- One of the inner boards that close the rear of a wooden drawer chest and keep it from leaning sideways.
- Datum: the ledge on which its lower end stands.
- Below, it stands in a slot 10 mm wide and 22 deep. Above, it enters a groove 10 wide and 6.5 deep in the top, whose underside is 624 above the ledge.
- Four shelves, 20 thick, meet its front face with their rear edges, centred 106, 238, 370 and 502 up.
- Like boards stand on both sides at 189 centres. No light may show between them in any season.
- Heated rooms at 40 to 65 % humidity: solid wood moves up to 1 % across its grain.
- It is lowered in from above before the top goes on.
- 160 a year.

Narrow cedar boards that move one by one are cheap to saw and need no wide glued panel. Each is 9 mm thick, an easy fit in the 10 mm slot, and 630 long, so it enters the top's groove by 6 mm with 0.5 to spare.

Both long edges are rebated, 8 wide and half the thickness deep, on opposite faces. At 195 wide and 189 centres, neighbours overlap by 6 mm and leave 2 mm open at each shoulder. A board swells by at most 1.95 mm, so the row never jams, and when it shrinks the overlap still shuts out the light.

Two 1 mm pilots on each shelf line are for nails. They stand 90 mm apart about the middle, which leaves the edges free to move. Each pair resists turning, and together the pairs keep the case square.

CAD program (OpenSCAD, mm):

```openscad
// Back board. Ship-lapped, so that each board swells by itself.

$fn = 96;

TALL_ROWS = 4;
TALL_H = 112;
LOW_H = 74;
BOARD_T = 22;
SHELF_T = 20;
BASE_H = 50;
ROW_PITCH = TALL_H + SHELF_T;
SIDE_H = BASE_H + LOW_H + TALL_ROWS * ROW_PITCH;

function spaced(count, pitch, middle = 0) =
    [for (i = [0 : count - 1]) middle + (i - (count - 1) / 2) * pitch];

FLOOR_Z = [for (i = [0 : TALL_ROWS - 1]) BASE_H + LOW_H + SHELF_T + i * ROW_PITCH];
// undersides of the shelves and the bottom
SHELF_Z = [for (z = FLOOR_Z) z - SHELF_T];
LEDGE_Z = BASE_H - BOARD_T;
TONGUE_L = 6;
BACK_PITCH = 189;
BACK_T = 9;
BACK_LAP = 8;
BACK_GAP = 2;
BACK_NAIL_PITCH = 90;
BACK_W = BACK_PITCH - BACK_GAP + BACK_LAP;
BACK_H = SIDE_H + TONGUE_L - LEDGE_Z;
PILOT_D = 1;
BOARD_PILOTS = [for (x = spaced(2, BACK_NAIL_PITCH), z = SHELF_Z) [x, z + SHELF_T / 2 - LEDGE_Z]];
laps = 2;
eps = 0.01;

module rebates() {
    for (i = [0 : laps - 1])
        rotate(i * 180)
            translate([BACK_W / 2 - BACK_LAP, -BACK_T / 2 - eps])
                square([BACK_LAP + eps, BACK_T / 2 + eps]);
}

module board() {
    difference() {
        linear_extrude(BACK_H)
            difference() {
                square([BACK_W, BACK_T], center = true);
                rebates();
            }
        for (p = BOARD_PILOTS)
            translate([p[0], 0, p[1]])
                rotate([90, 0, 0])
                    cylinder(d = PILOT_D, h = BACK_T + 2 * eps, center = true);
    }
}

board();
```
